With a fingertip through a 14 × 19 window, a laboratory trims its pipette by rolling this part, which turns an adjusting nut and holds it where it is left. One turn changes the dose by 9.4 µL, and a step may be at most 0.6 µL. From the guide's top face upward: four radial dogs, 1.8 wide and 0.3 high with sloped flanks, lie between radii of 7.3 and 8.2; the nut's Ø13 shank carries four splines, 1.6 wide and reaching Ø14.2, from 3 to 8, and moves up and down by 1.1 as it turns; a spring, Ø14 inside and Ø16 outside, presses down at 12 with 8 N or more. Flat legs pass 9.4 mm from the axis; 20,000 a year, autoclaved at 121 °C.

The spring that is already there can do the locking. It presses the ring onto the guide's dogs, and notches in the ring's underside make the clicks. At 0.6 µL a step the ring needs at least 16 of them. I take 20, a multiple of four, so that all four dogs drop in together; a click is then 9.4 / 20 = 0.47 µL.

Each click lifts the ring by 0.3 mm over flanks that rise 1 in 3. At a friction of 0.2 that takes 8.2 × 0.53 / 0.93 = 4.7 N at the dogs, about 4 N at the rim, plus the nut's own friction. A fingertip manages that, but a knock doesn't turn it.

Four keyways slide on the splines, so the ring stays down while the nut rises or sinks. They stop 1.5 mm below the top, which leaves the spring a flat seat.

The ring is Ø18.4, 0.2 clear of the legs, and has 20 flutes for the finger. It is lightly loaded, so cheap PP, injection moulded, will do.

The part in build123d (millimetres):

```python
"""Lock ring. A thumbwheel that turns the nut, and clicks over the guide's dogs under the ejector spring."""

from build123d import *

DRAFT = 0.009  # half a degree, on cores and walls
PLAY = 0.1  # a side, between mouldings
GUIDE_R = 8.3
NUT_SHANK_R = 6.5
SPLINES = 4
SPLINE_W = 1.6
SPLINE_R = 7.1
LOCK_R, LOCK_H, NOTCHES = 9.2, 12, 20  # 0.47 µL a click
DOG_W = 1.8
DOG_H = 0.3
ON_BASE = (Align.CENTER, Align.CENTER, Align.MIN)


def outline(*corners, plane=Plane.XZ):
    """A closed sketch through corners (u, v) or, rounded, (u, v, radius)."""
    with BuildSketch(plane) as sketch:
        Polygon(*[corner[:2] for corner in corners], align=None)
        for u, v, radius in (corner for corner in corners if len(corner) == 3):
            fillet(sketch.vertices().sort_by_distance((u, v, 0))[0], radius)
    return sketch.sketch


def dogs(count, inner, outer, z):
    """Radial ridges with shallow flanks: the guide's dogs, and the lock ring's notches."""
    with BuildPart() as ridges:
        for k in range(count):
            plane = Plane.YZ.rotated((0, 0, 360 * k / count)).offset(inner)
            extrude(outline((-DOG_W / 2, z), (DOG_W / 2, z), (0, z + DOG_H), plane=plane), amount=outer - inner, dir=plane.z_dir)
    return ridges.part


bore = NUT_SHANK_R + PLAY
with BuildPart() as lock:
    revolve(outline((bore + DRAFT * LOCK_H, 0), (LOCK_R, 0), (LOCK_R - DRAFT * LOCK_H, LOCK_H), (bore, LOCK_H)))
    with BuildSketch(), PolarLocations(SPLINE_R + 2 * PLAY - 0.6, SPLINES):  # keyways
        Rectangle(1.2, SPLINE_W + 4 * PLAY)
    extrude(amount=LOCK_H - 1.5, taper=0.55, mode=Mode.SUBTRACT)
    add(dogs(NOTCHES, SPLINE_R, GUIDE_R + 0.2, 0), mode=Mode.SUBTRACT)
    with Locations((0, 0, 1)), PolarLocations(LOCK_R + 0.2, NOTCHES, 180 / NOTCHES):  # flutes for the thumb
        Cone(0.9, 1, LOCK_H - 1, align=ON_BASE, mode=Mode.SUBTRACT)

result = lock.part
```
